A carriage wheel turns on a 12 mm axle between two aluminium plates. On one side of the wheel, 33 mm of axle lies bare between the bearing's inner ring and the plate, and this part has to hold that distance. It may touch only the inner ring, which is 17 mm across, and never the turning outer ring or seal. A screw in the axle's end clamps plate, part and bearings together with about 6 kN. Steam and splashes reach it. Each machine has two such wheels, so 80 pieces a year.

The part is a plain ring in compression, and its length is what matters: 33 mm between square faces. I part it off 304 stainless bar after drilling, which gives bore and faces in one chucking and leaves nothing to rust.

The bore is 12.2 mm, so it slips over the axle without a fit to hold. The outside is 16 mm, which stays 0.5 mm inside the edge of the 17 mm inner ring.

This leaves a wall of 1.9 mm and an area of 84 mm². The clamp puts 6,000 / 84 = 71 MPa on it, well under the yield of 304. A plastic sleeve would creep under that pressure and let the screw go slack.

The part in FreeCAD (millimetres):

```python
"""Axle sleeve."""

import FreeCAD as App
import Part
from FreeCAD import Vector

BEAM_W = 40
PLATE_GAP = 27
WHEEL_W = 28
WHEEL_BEARING = (12, 28, 8)
AXLE_D = 16
SPAN = BEAM_W + 2 * PLATE_GAP


def rod(d, z0, z1):
    return Part.makeCylinder(d / 2, z1 - z0, Vector(0, 0, z0))


outside = AXLE_D
inside = WHEEL_BEARING[0] + 0.2
z0 = WHEEL_W / 2
z1 = SPAN / 2

result = rod(outside, z0, z1).cut(rod(inside, z0, z1))
Part.show(result)
```
